- Guides a mast's hoses beside a lifting chain and turns with the chain's sheave, at about 24 rpm.
- Datum: the sheave's outer face. The sheave is 148 mm across and has three M5 threads on a 91 mm circle.
- Its 80 mm bearing seat is open at this face. The bearing lies 3.8 mm below the face and must be kept in.
- A 48 mm washer and a bolt head stand 11 mm out from the face on the axis.
- Hoses: 11 mm at 8.75 and 23.25 mm from the face, 17 mm at 40.75 mm. Least bend radius 25 and 51 mm. On some pulleys two 8 mm cables replace the large hose.
- The chain's centre runs on a 64 mm radius. The hoses move at the chain's speed and shouldn't slip on the part.
- Other parts pass 58.5 mm from the face.
- 800 a year.

Hoses weigh little and rub, so a plastic that slides well is enough. The pulley is turned from acetal; 800 a year with three grooves doesn't call for a mould.

To run without slip, each hose's centre must lie on the chain's 64 mm radius. That puts the groove floors at 58.5 mm radius for the 11 mm hoses and 55.5 mm for the 17 mm one, both above the least bend radius. Each groove is 0.5 mm wider than its hose, and the wide one also takes two 8 mm cables side by side, which slip a little there.

A spigot of 79.8 mm enters the sheave's seat by 3.8 mm and holds the bearing in. A 70 mm bore clears the washer.

The outer side is hollowed to leave a 10 mm web for three M5 screws and 5 mm under the deepest groove. The pulley is 56.3 mm long with its spigot; it stands 52.5 mm out from the sheave's face and keeps 6 mm from passing parts.

CAD program (build123d, mm):

```python
"""Hose pulley. Turns with the sheave, and its spigot holds the bearing in. The sheave's outer face is at z = 41, and z points away from the sheave."""

import math
from build123d import *

SHEAVE_BEARING, SHEAVE_SHOULDER = (40, 80, 30.2), 7  # 3208-2RS
SHEAVE_D = 148
SHEAVE_TREAD_D = 110
SHEAVE_Z1 = 41
PULLEY_Z1 = 93.5
PULLEY_PCD = 91
CHAIN_D = 18
HOSE_D = 11
FEED_D = 17
HOSE_ZS = (49.75, 64.25, 81.75)
HOSE_GROOVES = [(z - d / 2 - 0.25, z + d / 2 + 0.25) for z, d in zip(HOSE_ZS, (HOSE_D, HOSE_D, FEED_D))]
CHAIN_R = (SHEAVE_TREAD_D + CHAIN_D) / 2
HOSE_FLOORS = [CHAIN_R - d / 2 for d in (HOSE_D, HOSE_D, FEED_D)]  # the hoses run on the chains' radius
CLEAR = {3: 3.4, 4: 4.5, 5: 5.5, 6: 6.6, 8: 9, 10: 11, 12: 13.5, 16: 17.5, 20: 22}
CUT = Mode.SUBTRACT


def sin(angle):
    return math.sin(math.radians(angle))


def cos(angle):
    return math.cos(math.radians(angle))


def circle(diameter, count, start=0, centre=(0, 0)):
    return [(centre[0] + diameter / 2 * cos(start + 360 * k / count), centre[1] + diameter / 2 * sin(start + 360 * k / count)) for k in range(count)]


def outline(points, plane=Plane.XY):
    """A sketch through corners (x, y) or (x, y, radius)."""
    area = sum(a[0] * b[1] - b[0] * a[1] for a, b in zip(points, [*points[1:], points[0]]))
    with BuildSketch(plane) as sketch:
        Polygon(*[p[:2] for p in points[::1 if area > 0 else -1]], align=None)
        for x, y, *radius in points:
            if radius:
                fillet(sketch.vertices().sort_by_distance((x, y, 0))[0], radius[0])
    return sketch.sketch


def bosses(diameter, points, z0, z1, mode=Mode.ADD):
    with Locations(*[(x, y, z0) for x, y in points]):
        Cylinder(diameter / 2, z1 - z0, align=(Align.CENTER, Align.CENTER, Align.MIN), mode=mode)


def holes(diameter, points, z0=-1, z1=200):
    bosses(diameter, points, z0, z1, CUT)


def turned(profile, mode=Mode.ADD):
    """A solid about z from corners (radius, z)."""
    revolve(outline(profile, Plane.XZ), Axis.Z, mode=mode)


spigot, rim = SHEAVE_BEARING[1] / 2 - 0.1, SHEAVE_D / 2
grooves = [corner for (low, high), floor in zip(HOSE_GROOVES, HOSE_FLOORS) for corner in ((rim, low), (floor, low), (floor, high), (rim, high))]
with BuildPart() as pulley:
    turned([(35, SHEAVE_SHOULDER + SHEAVE_BEARING[2]), (spigot, SHEAVE_SHOULDER + SHEAVE_BEARING[2]), (spigot, SHEAVE_Z1), (rim, SHEAVE_Z1), *grooves, (rim, PULLEY_Z1),
            (PULLEY_PCD / 2 + 5, PULLEY_Z1), (PULLEY_PCD / 2 + 5, SHEAVE_Z1 + 10), (35, SHEAVE_Z1 + 10)])
    holes(CLEAR[5], circle(PULLEY_PCD, 3))

result = pulley.part
```
